Please close the open side of a sheet-steel control box on a drain machine. The box is 102 mm long (x, forward) and 80 mm high (y), and z = 0 is its open edge, positive outward.

- A foam gasket with an 8 mm band, 3 mm thick, goes between the two and should end up 2 mm thick.
- The box has M4 threads in the middle of its top and bottom walls, at z = -7.
- Fittings on those walls reach up to z = -14.
- A cart tube passes outside the box at z = 8.5, so the part can't be lifted straight off. The way to the rear is clear.

Splashed water must not get in, and an electrician must be able to open it with a screwdriver. 2,000 a year.

The tube decides the shape. A lid with flanges all round would have to lift more than 12 mm, and there isn't room. So I leave out the front flange: the lid moves out about 3 mm and then slides off to the rear.

It is 1.5 mm DC01 steel, laser cut, folded and powder coated. The plate's inner face stands at z = 2, which squeezes the gasket by a third, and its outer face at z = 3.5 clears the tube by more than 4 mm.

The top, bottom and rear flanges are 16 mm deep over all. They lap the box by 12.5 mm to shed water and stop short of the fittings. A gap of 0.45 mm to each wall leaves room for paint and folding error. Two 4.5 mm holes, in the top and bottom flanges, take the M4 screws from outside.

The part in FreeCAD (millimetres):

```python
"""Box lid. Here z = 0 is the back of the box; its open edge, the brief's z = 0, is at z = BOX_H = 60."""

import FreeCAD as App
import Part
from FreeCAD import Vector

M4_CLEAR = 4.5
BOX_L = 102
BOX_W = 80
BOX_H = 60
BOX_T = 1.5
LID_H = 16
LID_SCREW_Z = BOX_H - 7
GASKET_T = 3
GASKET_SQUEEZE = 1


def rounded_block(wide, long, high, z, r):
    """A block standing on z, its two lower edges along y rounded."""
    block = Part.makeBox(wide, long, high, Vector(-wide / 2, -long / 2, z))
    edges = [
        e
        for e in block.Edges
        if abs(e.tangentAt(e.FirstParameter).y) > 0.9 and e.CenterOfMass.z < z + high / 2
    ]
    return block.makeFillet(r, edges)


def channel(wide, high, long, t, r):
    """A folded U along y, its web's underside on z = 0."""
    inside = rounded_block(wide - 2 * t, long, high - t, t, r)
    return rounded_block(wide, long, high, 0, r + t).cut(inside)


def tray(long, wide, high):
    sides = []
    for turn, (a, b) in ((0, (long, wide)), (90, (wide, long))):
        wall_l = b - 2 * BOX_T - 0.4
        walls = [
            Part.makeBox(
                BOX_T,
                wall_l,
                high - 3 * BOX_T,
                Vector(s * (a - BOX_T) / 2 - BOX_T / 2, -wall_l / 2, 3 * BOX_T),
            )  # closes the corners
            for s in (-1, 1)
        ]
        side = channel(a, high, b - 4 * BOX_T, BOX_T, BOX_T).multiFuse(walls)
        sides.append(side.rotated(Vector(0, 0, 0), Vector(0, 0, 1), turn))
    return sides[0].fuse(sides[1]).removeSplitter()


LID_GAP = 0.45

grown = 2 * (BOX_T + LID_GAP)
lid = (
    tray(BOX_L + grown + 10, BOX_W + grown, LID_H)
    .rotated(Vector(0, 0, 0), Vector(1, 0, 0), 180)
    .translated(Vector(5, 0, BOX_H - GASKET_SQUEEZE + GASKET_T + BOX_T))
)

# no flange in front, so it slides off past the cart tube
front = Part.makeBox(20, 2 * BOX_W, 2 * BOX_H, Vector((BOX_L + grown) / 2, -BOX_W, 0))
screws = Part.makeCylinder(
    M4_CLEAR / 2, 2 * BOX_W, Vector(0, -BOX_W, LID_SCREW_Z), Vector(0, 1, 0)
)

result = lid.cut(front).cut(screws).removeSplitter()
Part.show(result)
```
